Side wall of a ventilated lamp housing on a medical cart; 200 a year. Points are (rearward, up) in mm from its lower front corner.

- It lies flat on a frame plate and closes a housing with corners (0,0), (0,253), (119,308), (183,275), (183,23), (138,0). The rear four are rounded to 12 mm.
- The plate has air windows: (135,251), (111,285), (50,251), (50,210), and (165,99), (165,23), (33,23).
- M5 screws into cross bars: (29,253), (133,287), (171,149), (96,12).
- M6 handle screws pass at (45,189) and (125,228). The handle's 15 mm rail lies on the panel along them and clamps it. Its 11 mm strut rises from the rail at 102, past the panel's top, and lies on the panel too.
- M4 screws of a switch cover: (148,214), (59,172), (148,113), (65,64). The cover lies between the windows.
- A 26 mm switch body passes at (91,175).
- Warm air must pass; fingers must not. Wiped daily.
- The cart runs on mains: panel and handle are earthed to the frame plate through bare seats.

A flat blank does everything asked here, so the panel is 2 mm steel DC01, laser cut with all its holes and slots in one run, and painted. Round the two handle screws both faces stay bare, 12 mm across, to earth panel and handle. The laser leaves sharp edges where hands wipe daily, so outline and slots are broken by 0.3 mm on the outer face before painting; the slots open to 3.6 mm at that face, and stay 3 mm wide below it. The frame plate behind it takes the loads; the handle's screws only clamp the panel.

The outline repeats the housing's corners. Screw holes have normal clearance: 5.5, 6.6 and 4.5 mm. The switch gets 30 mm, which leaves 2 mm all round.

Air passes through fourteen slots, 3 mm wide, too narrow for a finger. Eight at the top slope at 26°, parallel to the handle's rail, and fit between the rail and the housing's top. The lowest and the highest of them lie over the frame plate and pass next to no air. The handle's strut covers about 11 mm of each but the highest. Six at the bottom slope at 30°, along the long edge of the lower window, and all open into it.

The model, in CadQuery:

```python
"""Right lamp panel, in the cart's axes: x forward, z up. The brief's lower front corner lies at x -285, z 507; the inner face at y -243, the outer at y -245."""

import math
import cadquery as cq

SLOPE = 26  # of the handle's rail and the upper vents
FRAME_Y = 243
BAR = 20
PANEL_SHEET = 2
LAMP_BOX = [(-285, 760), (-404, 815), (-468, 782), (-468, 530), (-423, 507), (-279, 507)]
LAMP_BEND, LAMP_BARS = 10, [(0, 26), (1, 22), (2, 126), (4, 42)]  # each bar: which side of the box, how far along it
UPPER_VENTS, LOWER_VENTS, VENT_WIDTH = (-337, 712, 7.4, 8, -440, 785), (-444, 556, 8.2, 6, 30, 532), 3
RAIL_START = (-298, 680)
HANDLE_SCREW_X = (-330, -410)
GUIDE_SCREWS = [(-433, 721), (-344, 679), (-433, 620), (-350, 571)]
LEVER_AT = (-376, 682)
CLEARANCE = {2: 2.4, 2.5: 2.9, 3: 3.4, 4: 4.5, 5: 5.5, 6: 6.6, 8: 9, 10: 11}  # ISO 273
EDGE_BREAK = 0.3  # on the cut edges that a hand meets


def tan(angle):
    return math.tan(math.radians(angle))


def rail_z(x):
    return RAIL_START[1] - tan(SLOPE) * (x - RAIL_START[0])


def on_side(path, k, along, depth=0):
    """A point (x, z) along side k of an outline that runs anticlockwise, and depth inside it."""
    (x0, z0), (x1, z1) = path[k], path[k + 1]
    length = math.hypot(x1 - x0, z1 - z0)
    ux, uz = (x1 - x0) / length, (z1 - z0) / length
    return x0 + along * ux - depth * uz, z0 + along * uz + depth * ux


BAR_ENDS = [on_side(LAMP_BOX, k, along, PANEL_SHEET + BAR / 2) for k, along in LAMP_BARS]
HANDLE_SCREWS = [(x, rail_z(x)) for x in HANDLE_SCREW_X]


def vent_lines():
    front, low, pitch, count, rear, top = UPPER_VENTS
    lines = []
    for z in (low + pitch * k for k in range(count)):
        x = max(rear, front - (top - z) / tan(SLOPE))
        lines.append(((front, z), (x, z + (front - x) * tan(SLOPE))))
    rear, low, pitch, count, angle, bottom = LOWER_VENTS
    for z in (low + pitch * k for k in range(count)):
        lines.append(((rear, z), (rear + (z - bottom) / tan(angle), bottom)))
    return lines


panel = (
    cq.Workplane("XZ", origin=(0, -FRAME_Y, 0))
    .polyline(LAMP_BOX[:-1] + [(LAMP_BOX[0][0], LAMP_BOX[-1][1])])
    .close()
    .extrude(PANEL_SHEET)
    .edges("|Y")
    .edges("not >X")
    .fillet(LAMP_BEND + PANEL_SHEET)
)

for (x0, z0), (x1, z1) in vent_lines():
    length = math.hypot(x1 - x0, z1 - z0) + VENT_WIDTH
    angle = math.degrees(math.atan2(z1 - z0, x1 - x0))
    panel = panel.moveTo((x0 + x1) / 2, (z0 + z1) / 2).slot2D(length, VENT_WIDTH, angle)
panel = panel.cutThruAll()

panel = panel.faces("<Y").edges().chamfer(EDGE_BREAK)  # outline and slots, on the outer face; the round holes are covered

panel = (
    panel.pushPoints([LEVER_AT]).circle(15).cutThruAll()
    .pushPoints(BAR_ENDS).circle(CLEARANCE[5] / 2).cutThruAll()
    .pushPoints(HANDLE_SCREWS).circle(CLEARANCE[6] / 2).cutThruAll()
    .pushPoints(GUIDE_SCREWS).circle(CLEARANCE[4] / 2).cutThruAll()
)

result = panel
```
